A robot's wrist tilts on a hub that also brings it the torque of a strain wave gear. Design that hub. Heights are from the wrist's side face, outward.

- The wrist has a 36 mm bore, 3 mm deep, with eight M5 threads in its floor on a 24 mm circle.
- The main bearing, 40 x 52 x 7 mm, lies from 4 to 11 mm. A spacer and a shim fill the 4 mm below it, and its inner ring must be clamped.
- The gear's thin cup seats at 13 mm. Its floor is 3 mm thick, with a 16 mm centre hole and eight screw holes on 24 mm.
- A small bearing, 5 x 13 x 4 mm, carries the end of the gear's input shaft, from 11.5 to 15.5 mm.
- Beyond the main bearing a fixed sleeve leaves a bore of 49 mm.
- Peak torque is 73 N·m, reversing. 50 a year.

All the seats share one axis, so the hub is turned from C45 bar, then drilled and blackened. Steel stands the pressure under the screws and keeps the press fits tight.

The hub seats on the floor of the wrist's bore with its end face alone. Its 35.96 mm spigot is 3.3 mm long in a 3 mm bore, so the next shoulder stays 0.3 mm clear and can't lift the hub off its seat. The bearing is pressed onto a 40.01 mm journal. A 44 mm collar, 2 mm thick, clamps its inner ring against shim and spacer, and clears the sleeve by 2.5 mm.

On the collar's far side a 15.96 mm spigot centres the cup. It is bored to 12.99 mm for the small bearing, with a 10.5 mm hole behind that leaves a shoulder for the outer ring.

Eight M5 screws pass through cup and hub into the wrist. At 6 kN each, friction of 0.15 holds 8 × 6 × 0.15 × 12 = 86 N·m.

The part in build123d (millimetres):

```python
"""J5 hub. z = 0 is its end face, on the floor of the wrist's bore: 3 mm below the wrist's side face. z points outward."""

import math
from collections import namedtuple
from build123d import *

Metric = namedtuple("Metric", "pitch hole head sink key")
Screws = namedtuple("Screws", "points m length grip")  # grip: from the joint face to the underside of the head


def ring(pcd, count, start=0):
    return [(pcd / 2 * math.cos(a), pcd / 2 * math.sin(a)) for a in (math.radians(start + 360 * k / count) for k in range(count))]


def facing(way, x=0, y=0, z=0):
    """The plane through a point that looks along an axis. Its own x is X, or Y where it looks along X."""
    normal = [(-1 if way[0] == "-" else 1) * (way[1] == axis) for axis in "XYZ"]
    return Plane((x, y, z), (0, 1, 0) if way[1] == "X" else (1, 0, 0), tuple(normal))


def level(z):
    return facing("+Z", z=z)


METRIC = {3: Metric(0.5, 3.4, 5.5, 6.2, 2.5), 4: Metric(0.7, 4.5, 7, 7.8, 3), 5: Metric(0.8, 5.5, 8.5, 9.5, 4), 6: Metric(1, 6.6, 10, 11, 5),
          8: Metric(1.25, 9, 13, 14.5, 6), 10: Metric(1.5, 11, 16, 17.5, 8), 12: Metric(1.75, 13.5, 18, 19.5, 10), 16: Metric(2, 18, 24, 26, 14),
          20: Metric(2.5, 22, 30, 33, 17), 24: Metric(3, 26, 36, 40, 19)}
LEAD_IN = 0.5
SLIP = 0.04  # comes off a pilot or shaft that is pushed home by hand
PRESS = 0.01  # interference of a bearing ring that is pressed home
CLAMP_ROOM = 0.3  # left under a cap that clamps a bearing ring, so that its screws load the ring
J5_HUB_SCREWS = Screws(ring(24, 8), 5, 30, 19)
J5_HUB = [(10.5, 0), (35, 0), (36 - SLIP, 0.5), (36 - SLIP, 3 + CLAMP_ROOM), (39, 3 + CLAMP_ROOM), (40 + PRESS, 3 + CLAMP_ROOM + LEAD_IN), (40 + PRESS, 14), (44, 14), (44, 16),
          (16 - SLIP, 16), (16 - SLIP, 18), (15, 18.5), (13.6, 18.5), (13 - PRESS, 18.2), (13 - PRESS, 14.5), (10.5, 14.5)]


def turned(profile, plane=Plane.XY, mode=Mode.ADD):
    """Revolves a profile of (diameter, z) about the plane's normal."""
    section = Face(Wire.make_polygon([plane.from_local_coords((d / 2, 0, z)) for d, z in profile]))
    revolve(section, Axis(plane.origin, plane.z_dir), mode=mode)


def rod(d, z0, z1, plane=Plane.XY, points=((0, 0),), mode=Mode.ADD):
    with Locations(*[plane.location * Pos(x, y, (z0 + z1) / 2) for x, y in points]):
        Cylinder(d / 2, abs(z1 - z0), mode=mode)


def clear(plane, screws, sink=0):
    """Clearance holes above the joint face, with counterbores of that depth."""
    size = METRIC[screws.m]
    rod(size.hole, 0, screws.grip, plane, screws.points, Mode.SUBTRACT)
    if sink:
        rod(size.sink, screws.grip, screws.grip + sink, plane, screws.points, Mode.SUBTRACT)


profile = J5_HUB
screws = J5_HUB_SCREWS
face = 0
sink = 0

with BuildPart() as piece:
    turned(profile)
    clear(level(face), screws, sink)

result = piece.part
```
